This part carries a whole delta robot, about 75 kg, under the packer's roof. The datum is the robot's centre, seen from above.

Above it are four steel pads, 50 × 70 mm, with M12 threads at (−340, −330), (340, −330), (−340, 20) and (340, 140). The second and third also have an 8 mm dowel hole, 23 mm further in +y.

Below it hang three drive plates with top edges 148 × 20 mm. Their middles lie 300 mm out at 30°, 150° and 270°, then 60 mm sideways, anticlockwise. Along each edge, which runs radially, are M10 threads at 0 and ±58 mm and 8 mm dowel holes at ±29 mm. Each drive twists its plate with 230 N m.

Cable cleats, two M5 screws 37 mm apart in x (the third in y), sit underneath at (−83, 275), (−43, 245) and (250, −163). A 10 mm hose drops through the centre. A hoist lifts the robot from above. 40 a year.

One flat plate can join all seven seats, so nothing needs welding or lining up. I use 20 mm aluminium 6061-T6: about 24 kg, where steel would be about 70 kg to hoist overhead.

The laser cuts the outline and a 300 mm window, which passes the hose and saves 3.8 kg. The edges run at least 10 mm outside the pads, and the back corners are cut off where nothing bears.

All holes are then drilled in one jig. A drive's 230 N m pulls on one outer screw, 116 mm from the other, with 2.0 kN, which M10 takes easily. The screw holes have clearance; position comes from 8 mm dowels, two for the frame and two for each drive plate. The holes for the latter are reamed through both pieces together. Those for the frame can't be, and they lie 765 mm apart, aluminium against steel: 10 °C alone shifts one against the other by 0.09 mm, where a dowel in reamed holes has about 0.01 mm of play. In a second round hole, the dowel can't be relied on to go in. So the plate has a slot at (−340, 43), 8 mm wide and 10 mm long, that points at the round hole at (340, −307). It is milled to slide on its dowel, which is pressed into the pad. Three M10 threads on a 380 mm circle take eye bolts for the hoist.

The model, in CadQuery:

```python
"""Base plate."""

import math
import cadquery as cq

LIMBS = {"A": 150, "B": 270, "C": 30}
SHOULDER_R = 300
RAFTER_OFFSET = 340
CLEAR = {3: 3.4, 4: 4.5, 5: 5.5, 6: 6.6, 8: 9, 10: 11, 12: 13.5}


def sin(degrees):
    return math.sin(math.radians(degrees))


def cos(degrees):
    return math.cos(math.radians(degrees))


PAD_DOWEL_Y = 23
BASE_T = 20
HANGER_T = 20
HANGER_Y = 50
HANGER_SCREW_X, HANGER_DOWEL_X = (-58, 0, 58), (-29, 29)
PAD_AT = [(-RAFTER_OFFSET, -330), (RAFTER_OFFSET, -330), (-RAFTER_OFFSET, 20), (RAFTER_OFFSET, 140)]
DOWELLED_PADS = PAD_AT[1:3]
FRAME_HOLE, FRAME_SLOT = [(x, y + PAD_DOWEL_Y) for x, y in DOWELLED_PADS]
SLOT_SIZE = (10, 8)  # milled to slide on a dowel in the pad; it points at the round hole, since aluminium grows more than steel
SLOT_TURN = math.degrees(math.atan2(FRAME_HOLE[1] - FRAME_SLOT[1], FRAME_HOLE[0] - FRAME_SLOT[0]))


def on_limbs(points):
    """Points (out from the shoulder, along its axis) of all three limbs, about the robot's centre."""
    return [((SHOULDER_R + u) * cos(a) - v * sin(a), (SHOULDER_R + u) * sin(a) + v * cos(a)) for a in LIMBS.values() for u, v in points]


HANGER_MID = HANGER_Y + HANGER_T / 2
BASE_OUTLINE = [(-380, -400), (380, -400), (380, 185), (311, 300), (-282, 300), (-380, 130)]
BASE_CORNER_R = 20
BASE_WINDOW_D = 300
CLEAT_SCREW_X = (-18.5, 18.5)
AISLE_X, CROSSING_Y = (-83, -43), -163  # where the motor cables run under the base plate
PLATE_CLEATS = [(AISLE_X[0], 275, 0), (AISLE_X[1], 245, 0), (250, CROSSING_Y, 90)]  # x, y, turn


def make_base_plate():
    plate = (
        cq.Workplane("XY")
        .polyline(BASE_OUTLINE).close()
        .extrude(BASE_T)
        .edges("|Z").fillet(BASE_CORNER_R)
    )
    return (
        plate.faces(">Z").workplane(origin=(0, 0, 0))
        .hole(BASE_WINDOW_D)
        .pushPoints(on_limbs([(x, HANGER_MID) for x in HANGER_SCREW_X])).hole(CLEAR[10])
        .pushPoints(on_limbs([(x, HANGER_MID) for x in HANGER_DOWEL_X])).hole(8)
        .pushPoints(PAD_AT).hole(CLEAR[12])
        .pushPoints([FRAME_HOLE]).hole(8)
        # for the eye bolts by which a hoist lifts the robot between the rafters
        .polarArray(380 / 2, 90, 360, 3).hole(10)
        .pushPoints([(x + u * cos(a), y + u * sin(a)) for x, y, a in PLATE_CLEATS for u in CLEAT_SCREW_X]).hole(5)
        # slot for the second frame dowel
        .pushPoints([FRAME_SLOT]).slot2D(*SLOT_SIZE, SLOT_TURN).cutBlind(-BASE_T)
    )


result = make_base_plate()
```
